The small pulley of a robot's lift drive needs a rim at each end to keep its belt on. This is that rim.

The aluminium pulley has 17 mm of teeth for a 15 mm belt. Beyond the teeth, at each end, it continues as a plain seat, Ø24.05 and 1.5 mm long. Tooth tips lie at Ø30.7, and the back of the belt runs at Ø33.7.

It turns at up to 5700 rpm and reverses with every stroke. The belt only rubs along the rim; drive torque doesn't pass through it. It must never work loose, since the belt would then climb off a loaded lift. Dry, some belt dust. Two per robot make 1600 a year.

A simple disc will do, turned from 6061-T6, the pulley's own kind of metal, but not quite a plain one. With a flat belt side it would meet the rim in a sharp, square corner, which would shave the edge of a belt that runs in against it. So that side has a bevel that falls back 0.5 mm from Ø31, just outside the tooth tips, to the rim, about 11°.

Its outside is 36 mm, so it stands 1.2 mm above the belt's back and still guides a belt that rides up a little. It is 1.5 mm thick at the bore, as long as the seat, and finishes level with the pulley's end; the bevel leaves 1 mm at the rim.

The 24 mm bore presses onto the seat with 0.05 mm of interference. A press fit that thin could creep under constant reversing, so the bore has a 0.5 mm chamfer on the outer side. A ring punch spreads the pulley's end into it, and the flange is then locked by shape as well as by friction.

The model, in CadQuery:

```python
"""J3 pulley flange."""

import cadquery as cq

PULLEY_FLANGE_T = 1.5
STAKE = 0.5
PULLEY_SPIGOT, PULLEY_FLANGE_D = {"J3": 24, "J4": 36}, {"J3": 36, "J4": 49}
FLANGE_BEVEL = (31, 0.5)  # on the belt side: the diameter where it begins, and its depth at the rim

axis = "J3"
d, (start, fall) = PULLEY_FLANGE_D[axis], FLANGE_BEVEL
bore = PULLEY_SPIGOT[axis]

result = (
    cq.Workplane("XZ")
    .polyline([
        (bore / 2, 0), (start / 2, 0), (d / 2, fall), (d / 2, PULLEY_FLANGE_T),  # z = 0 is the face toward the belt
        (bore / 2 + STAKE, PULLEY_FLANGE_T), (bore / 2, PULLEY_FLANGE_T - STAKE),
    ])
    .close()
    .revolve(360, (0, 0, 0), (0, 1, 0))
)
```
